Design the body that joins the two end shields of a 5.5 kW servo motor and holds its stator. All sizes are in mm from the motor's axis, with z running back from the mounting face.

- Front shield: meets you at z = 16, spigot 162.93 across and 7 long, with an O-ring that seals against your bore.
- Rear shield: meets you at z = 224, spigot 164.9 across and 7 long, with an O-ring likewise.
- Each shield brings eight M6 screws, at (±47.5, ±81.5) and (±81.5, ±47.5), reaching about 15 into you.
- Stator: steel laminations 165.08 across, z = 66 to 206. It must stay centred and pass 70 N m and its heat to you, up to 110 °C.
- M12 mounting bolts, on a 200 circle at 45°, need their heads reached from behind.
- Labels up to 37 wide need flat ground on top and on one side.

The machine leaves a 190 square. There is no fan, and water jets must stay out. We build 5,000 a year.

The outside can be the same all along, so I extrude it in 6063-T6, saw it 208 mm long and bore it. The barrel has a radius of 89 mm, which leaves 6.5 mm of wall at the stator and clears the mounting bolts at the corners. Four flats 50 mm wide take the labels. Eight ribs 14 mm wide give the M6 threads metal outside the bore, so no screw hole opens into the motor. The threads are 18 mm deep.

The front bore is 163 mm. At z = 66 it steps to 165 mm, and the stack stops on that shoulder. The shrink fit is 0.08 mm, but aluminium gains about 0.17 mm on steel by 110 °C. So only two 15 mm lands grip directly. Between them the bore is relieved to 165.25 mm for heat-conducting epoxy, cured at 140 °C. The housing cools on to it and stays tight at 110 °C.

The front edges of flats and ribs are chamfered 0.4 mm.

CAD program (CadQuery, mm):

```python
"""Housing."""

import math
import cadquery as cq

EDGE_BREAK = 0.4  # chamfer on the cut edges that a hand meets
FRAME = 180
FLANGE_T = 16
BARREL_R = 89
FLAT_HALF, RIB_IN, RIB_OUT = 25, 41, 55  # from the middle of a side: flat, groove, screw rib
TIE_NEAR, TIE_FAR = 47.5, 81.5  # the eight shield screws
TIE_TAP = 18
HOUSING_END = 224
FRONT_BORE = 163
STATOR_D = 165
STACK_Z = 66
STACK_L = 140
STACK_END = STACK_Z + STACK_L
SEAT_LAND = 15
BOND_D = STATOR_D + 0.25
BOND_RAMP = 3
PITCH = {3: 0.5, 4: 0.7, 5: 0.8, 6: 1, 8: 1.25}


def polar(r, angle):
    return r * math.cos(math.radians(angle)), r * math.sin(math.radians(angle))


def turned(point, angle):
    """A point (x, y) turned about the origin."""
    c, s = polar(1, angle)
    return point[0] * c - point[1] * s, point[0] * s + point[1] * c


def at_z(z):
    return cq.Workplane("XY", origin=(0, 0, z))


def tapped(plane, points, d, depth):
    """Blind tapped holes from a plane, drilled four pitches deeper; a negative depth runs against its normal."""
    drilled = depth + math.copysign(4 * PITCH[d], depth)
    threads = plane.pushPoints(points).circle(d / 2).extrude(depth)
    return threads.union(plane.pushPoints(points).circle(tap_drill(d) / 2).extrude(drilled))


def tap_drill(d):
    return round(d - PITCH[d] + 0.01, 1)


TIES = [turned((side * TIE_NEAR, TIE_FAR), 90 * k) for k in range(4) for side in (1, -1)]


def spigot_profile(d, tip, root, lead=0.5):
    """A turned register or bore as (r, z), from its chamfered mouth to its root; a negative lead makes it a bore."""
    return [(d / 2 - lead, tip), (d / 2, tip + math.copysign(lead, root - tip)), (d / 2, root)]


STATOR_SEAT, HOUSING_MOUTH = spigot_profile(STATOR_D, HOUSING_END, STACK_Z, -0.8), spigot_profile(FRONT_BORE, FLANGE_T, STACK_Z, -0.8)
BOND_RELIEF = [(STATOR_D / 2, STACK_END - SEAT_LAND), (BOND_D / 2, STACK_END - SEAT_LAND - BOND_RAMP),
               (BOND_D / 2, STACK_Z + SEAT_LAND + BOND_RAMP), (STATOR_D / 2, STACK_Z + SEAT_LAND)]


def housing_blank():
    """The extrusion, still solid inside."""
    length = HOUSING_END - FLANGE_T
    bars = (
        at_z(FLANGE_T)
        .rect(2 * FLAT_HALF, FRAME)
        .rarray(RIB_IN + RIB_OUT, 1, 2, 1)
        .rect(RIB_OUT - RIB_IN, FRAME)
        .extrude(length)
    )
    return (
        at_z(FLANGE_T)
        .circle(BARREL_R)
        .extrude(length)
        .union(bars)
        .union(bars.rotate((0, 0, 0), (0, 0, 1), 90))
        .edges("|Z")
        .filter(lambda e: abs(math.hypot(e.Center().x, e.Center().y) - BARREL_R) < 0.01)
        .fillet(1)
        .edges("|Z")
        .filter(lambda e: abs(max(abs(e.Center().x), abs(e.Center().y)) - FRAME / 2) < 0.01)
        .fillet(1.5)
    )


def front_edge_break():
    """The chamfer along one side of the housing's front end, where flat and ribs stand proud of the flange."""
    return (
        cq.Workplane("YZ")
        .polyline([(FRAME / 2 - EDGE_BREAK, FLANGE_T), (FRAME / 2, FLANGE_T), (FRAME / 2, FLANGE_T + EDGE_BREAK)])
        .close()
        .extrude(RIB_OUT, both=True)
    )


bore = (
    cq.Workplane("XZ")
    .polyline([(0, FLANGE_T), *HOUSING_MOUTH, STATOR_SEAT[2], *BOND_RELIEF[::-1], *STATOR_SEAT[1::-1], (0, HOUSING_END)])
    .close()
    .revolve(360, (0, 0, 0), (0, 1, 0))
)

housing = housing_blank().cut(bore)
for k in range(4):
    housing = housing.cut(front_edge_break().rotate((0, 0, 0), (0, 0, 1), 90 * k))
for z, way in ((FLANGE_T, 1), (HOUSING_END, -1)):
    housing = housing.cut(tapped(at_z(z), TIES, 6, way * TIE_TAP))

result = housing
```
